Job: the outer part of a folding drone arm, from the hinge to the motor mount. Positions run from the tube's hinge end.

- Hinge socket: 35.1 mm bore, covers 0 to 25 mm, with an M3 screw from either side at 17 mm.
- Motor mount: 35.1 mm clamp from 222 mm to a shoulder at 267 mm. An M3 screw enters from above at 259 mm. Underneath, the mount has a hose slot of 24 × 10 mm, centred at 239 mm.
- A locking sleeve with a 35.3 mm eye slides on the tube between hinge and mount.
- Inside run two 12 AWG wires, a signal pair and a 6 mm hose.
- Load: 150 N upward at 322 mm.
- Crop spray and washing; low weight counts.
- Yearly need: 800.

Both seats and the sliding sleeve call for a plain round tube of 35 mm, so I saw it from stock and drill it. Phenolic laminate doesn't corrode in spray. A 2 mm wall makes the tube about 75 g; aluminium of the same size would weigh 150 g.

The bending moment is greatest where the tube leaves the hinge socket: 150 × 0.297 = 45 N m. On a section modulus of 1,620 mm³ that is 28 MPa. The laminate is less stiff than metal, so the arm's deflection has to be measured.

The tube is 267 mm long and fills the space from shoulder to shoulder. Its 31 mm bore passes wires and hose side by side. The screw holes are 3.2 mm: two opposite each other at the hinge, and one on top at the mount. The hose slot matches the mount's and lies inside the clamp, where the moment is small.

The part in build123d (millimetres):

```python
"""Outer tube."""

from build123d import *

HINGE_AT = -332
TUBE_D = 35
TUBE_WALL = 2
HINGE_HEAD = 10
TONGUE_SCREW = 27
OUTER_TUBE_AT = HINGE_AT + HINGE_HEAD
TUBE_END_AT = -55
OUTER_TUBE_L = TUBE_END_AT - OUTER_TUBE_AT
TUBE_HOLE = 3.2
MOUNT_LOCATE_AT = -63
HOSE_SLOT_AT, HOSE_SLOT_L, HOSE_SLOT_W = -83, 24, 10
ADD, CUT = Mode.ADD, Mode.SUBTRACT
FROM_BASE = (Align.CENTER, Align.CENTER, Align.MIN)


def rod(d, start, end, mode=ADD):
    way = Vector(end) - Vector(start)
    with Locations(Plane(Vector(start), z_dir=way)):
        Cylinder(d / 2, way.length, align=FROM_BASE, mode=mode)


def holes(d, points, z0, z1):
    with Locations(*[(x, y, min(z0, z1)) for x, y in points]):
        Cylinder(d / 2, abs(z1 - z0), align=FROM_BASE, mode=CUT)


def turned(outline, axis=Axis.Z, mode=ADD):
    """Revolves an outline of (diameter, place along the axis)."""
    with BuildSketch(Plane.XZ, mode=Mode.PRIVATE) as half:
        Polygon(*[(d / 2, s) if axis == Axis.Z else (s, d / 2) for d, s in outline], align=None)
    revolve(half.sketch, axis, mode=mode)


def ring(outside, bore, s0, s1, axis=Axis.Z):
    with BuildPart() as part:
        turned([(bore, s0), (outside, s0), (outside, s1), (bore, s1)], axis)
    return part.part


with BuildPart() as part:
    add(ring(TUBE_D, TUBE_D - 2 * TUBE_WALL, 0, OUTER_TUBE_L, Axis.X))
    rod(TUBE_HOLE, (TONGUE_SCREW - HINGE_HEAD, -TUBE_D, 0), (TONGUE_SCREW - HINGE_HEAD, TUBE_D, 0), CUT)
    holes(TUBE_HOLE, [(MOUNT_LOCATE_AT - OUTER_TUBE_AT, 0)], 0, TUBE_D)
    with BuildSketch():
        with Locations((HOSE_SLOT_AT - OUTER_TUBE_AT, 0)):
            SlotOverall(HOSE_SLOT_L, HOSE_SLOT_W)
    extrude(amount=-TUBE_D, mode=CUT)

result = part.part
```
